A stair-climbing wheelchair has a fold-out carrying grip behind each of its two welded aluminium uprights, and a pair of these parts joins each grip's M8 pivot bolt to the upright. Measured from the pivot, the upright's axis runs 51 mm ahead; it is an oval tube, 32 mm across and 42 deep, with flat sides 14 mm wide, and the grip's 22 mm arm swings between the pair on bushes 32.2 mm long over all. A stop bar 11 to 27 mm ahead of the pivot and 11 to 21 mm below it must be held too, since a carrier lifts with 460 N at 163 mm behind the pivot and the arm's tail then presses on that bar with 2.8 kN; 4,000 parts are needed a year.

The part carries a bending load from the pivot forward to the upright, in one plane, so a flat plate does it. I laser-cut it from 3 mm aluminium 6061-T6, which welds to the upright.

The plate laps the tube's flat side and ends 3 mm past the tube's axis, so its edge still lies on the flat and can be welded there. It is about 46 mm high at the tube. The lift bends each plate with 460 × 207 / 2 = 48 N m, and 48,000 / (3 × 46² / 6) = 45 MPa, against some 110 MPa left beside a weld in this alloy.

The lower edge runs 26 mm below the pivot, so the stop bar's whole end lands on the plate. Around the 8.5 mm bolt hole the outline is a 14 mm radius. All corners are rounded, since hands reach in here.

The model, in FreeCAD:

```python
"""Grip cheek. Two of them lap each upright, and carry the rear grip's bolt."""

import math
import FreeCAD as App
import Part
from FreeCAD import Vector

CHEEK_T = 3


def polar(radius, angle, centre=(0, 0)):
    return Vector(centre[0] + radius * math.cos(math.radians(angle)), centre[1] + radius * math.sin(math.radians(angle)), 0)


def heading(a, b):
    return math.degrees(math.atan2(b[1] - a[1], b[0] - a[0]))


def hull(*circles):
    """The face wrapped round circles (x, y, radius), listed anticlockwise."""
    runs = []
    for a, b in zip(circles, circles[1:] + circles[:1]):
        out = heading(a, b) - math.degrees(math.acos((a[2] - b[2]) / math.dist(a[:2], b[:2])))
        runs.append((a, b, out))
    edges = []
    for (a, b, out), (_, _, on) in zip(runs, runs[1:] + runs[:1]):
        edges += [Part.LineSegment(polar(a[2], out, a), polar(b[2], out, b)).toShape(),
                  Part.Arc(*(polar(b[2], out + k * ((on - out) % 360), b) for k in (0, 0.5, 1))).toShape()]
    return Part.Face(Part.Wire(edges))


cheek = hull((0, 0, 14), (-8, 14, 12), (-51, 16, 3), (-51, -23, 3), (-14, -20, 6)).extrude(Vector(0, 0, CHEEK_T))
cheek = cheek.cut(Part.makeCylinder(8.5 / 2, CHEEK_T + 2, Vector(0, 0, -1)))

result = cheek
Part.show(result)
```
